A mobile machine is pulled and steered by a bent tube that leaves the side of its mast. This part joins the tube to the mast. The handle must come off for service, and its cable passes through the joint.

Measured from the cable hole's centre on the mast's outer face:
- Four 6.6 mm holes at ±18 horizontally and ±22 vertically, through a 3 mm wall, with M6 threads in a 10 mm plate behind.
- The wall is flat for only 29 mm toward the front.
- A cable socket stands 15 mm out of the wall. Its nut is 19 across flats; the mating plug is 15 across.
- Handle tube: steel, 32 outside, 2 wall, square to the mast.
- Load: 200 N along the tube's first leg, applied 503 behind and 122 above the centre.

The shop needs 200 a year.

The load's distance matters more than its size: 200 N at 503 mm gives 101 N m about the vertical, and the 122 mm of height adds 24 N m. The most loaded screw then carries about 1.3 kN, which an M6 takes easily.

The part is a plain plate, laser-cut from S235 so that the steel tube can be welded to it. The four screw holes are drilled: at 6.6 mm they are less than half as wide as the plate is thick, too narrow for the laser to cut cleanly. It is 56 mm wide, which stays on the flat of the mast, and 62 mm high.

A thickness of 15 mm brings the outer face level with the socket's end, so the socket is sheltered inside the flange. It is also stiff: two screws pulling 1,044 N each at 18 mm bend the section beside the bore with 28 N/mm².

The 26 mm bore passes the nut's 22 mm corners and is smaller than the tube's 28 mm inside, so the tube has a full seat for its weld. The screws lie 28 mm from the centre, which leaves room for their heads beside the tube.

CAD program (build123d, mm):

```python
"""Handle flange."""

from build123d import *

def pairs(*spots):
    """Each spot and its mirror image across the centre line."""
    return [(side * x, y) for x, y in spots for side in SIDES]


SIDES = (1, -1)
CLEAR = {3: 3.4, 4: 4.5, 5: 5.5, 6: 6.6, 8: 9, 10: 11}
FLANGE = (56, 62)
FLANGE_T = 15
FLANGE_HOLES = pairs((18, -22), (18, 22))
FLANGE_BORE = 26
HUNG = (Align.CENTER, Align.CENTER, Align.MAX)


def level(z):
    return Plane.XY.offset(z)


def drill(plane, spots, d, depth):
    with Locations(plane), Locations(*spots):
        Cylinder(d / 2, depth, align=HUNG, mode=Mode.SUBTRACT)


def rounded(plane, wide, long, corner, amount, at=(0, 0), mode=Mode.ADD):
    """Extrudes a rectangle with round corners."""
    with BuildSketch(plane) as outline:
        with Locations(at):
            RectangleRounded(wide, long, corner)
    extrude(outline.sketch, amount=amount, mode=mode)


with BuildPart() as flange:
    rounded(Plane.XY, *FLANGE, 8, FLANGE_T)
    drill(level(FLANGE_T), FLANGE_HOLES, CLEAR[6], FLANGE_T)
    drill(level(FLANGE_T), [(0, 0)], FLANGE_BORE, FLANGE_T)

result = flange.part
```
